Each rotor of the cargo craft stands at the end of a long arm, and this is the beam of that arm. Stations are measured from the hub's axis.

Inboard, a clamp with a 60.2 mm bore runs from its floor at 366 mm to its mouth at 460 mm, with two opposed M5 key screws, horizontal, at 435 mm. Outboard, the motor's clamp has the same bore, from its mouth at 1,451 mm to its floor at 1,529 mm, with key screws at 1,501 mm. The motor must sit rolled 0.3° about the arm relative to the inboard end, anticlockwise as seen from the hub, and stay so.

Rotor thrust peaks at 595 N upward at 1,650 mm. A twisted bundle of leads, 47 mm across, runs inside. Crews inspect by eye after hard landings, so damage must be visible. Rain and grit are normal. Yearly need: 420.

Bending decides the section. It peaks where the tube leaves the inboard clamp: 595 N x (1.65 - 0.46) m = 708 N m. A tube of 60 x 1.5 mm has a section modulus of 3,930 mm³, so it sees 180 MPa. 6061 yields near 275 MPa, which is thin for a load that repeats; 7075 yields near 500 MPa. Carbon would be lighter, but can hide a crack between its layers, whereas aluminium dents.

The 57 mm bore passes the leads with 5 mm to spare on either side. The clamps' floors are 1,163 mm apart. A tube of that length leaves a sawn end no room: one that is 0.1 mm too long keeps its key screw out of the hole. Each end therefore stops 0.5 mm short of its floor, which makes the tube 1,162 mm long, and the key screws set how deep it sits.

Two cross holes of 5.1 mm take the key screws, 68.5 and 1,134.5 mm from the inboard end. They lie at the sides, where vertical bending is almost nil. The outer one is turned 0.3° from the inner, anticlockwise as seen from the hub, so the tube itself sets the motor's roll, but only roughly. An M5 screw has 0.05 mm of play either way in its hole, which at a radius of 30 mm is 0.1° at each end and 0.2° in all. The roll must therefore be set with a digital level, zeroed on the inboard clamp, before the motor's clamp is tightened. It is sawn, drilled in a jig that holds that angle, and anodised.

The model, in build123d:

```python
"""Arm tube, along z from its inboard end, which lies 366.5 mm from the hub's axis; x is up."""

import math
from build123d import *

MOTOR_R = 1650
POD_ROLL = -0.3  # of every pod about its arm, set roughly by the tube's key holes and then with a level: the thrust's 21 N m about the hub cancel the odd rotor's torque
COLLAR_X = 410
COLLAR_END = 460
TUBE_X = 366
TUBE_D = 60
TUBE_WALL = 1.5
KEY_HOLE = 5.1
KNUCKLE_MID = (COLLAR_X + COLLAR_END) / 2
PAD_X = 107
POD_COLLAR_MID = 42
POD_SEAT = 14
END_GAP = 0.5  # from each end to its clamp's floor, so that a sawn end can't keep its key screw out
TUBE_L = MOTOR_R - PAD_X - POD_SEAT - TUBE_X - 2 * END_GAP
DOWN = (Align.CENTER, Align.CENTER, Align.MAX)
Y = Vector(0, 1, 0)
Z = Vector(0, 0, 1)
CUT = Mode.SUBTRACT


def polar(r, angle, z=0):
    return Vector(r * math.cos(math.radians(angle)), r * math.sin(math.radians(angle)), z)


def facing(point, way=Z):
    """The place of a hole's mouth or a screw's head: its z points out of the work."""
    return Location(Plane(origin=point, z_dir=way))


def drill(places, d, depth, lead_in=0):
    """Holes in the part that is being built."""
    with Locations(*places):
        Cylinder(d / 2, depth, align=DOWN, mode=CUT)
        if lead_in:
            Cone(d / 2, d / 2 + lead_in, lead_in, align=DOWN, mode=CUT)


d = TUBE_D
wall = TUBE_WALL
start = 0
end = TUBE_L
holes = [(KNUCKLE_MID - TUBE_X - END_GAP, Y), (TUBE_L + END_GAP + POD_SEAT - POD_COLLAR_MID, polar(1, 90 + POD_ROLL))]
hole_d = KEY_HOLE

with BuildPart() as tube:
    with BuildSketch(Plane.XY.offset(start)):
        Circle(d / 2)
        Circle(d / 2 - wall, mode=CUT)
    extrude(amount=end - start)
    if holes:
        drill([facing(way * d / 2 + Z * s, way) for s, way in holes], hole_d, d)

result = tube.part
```
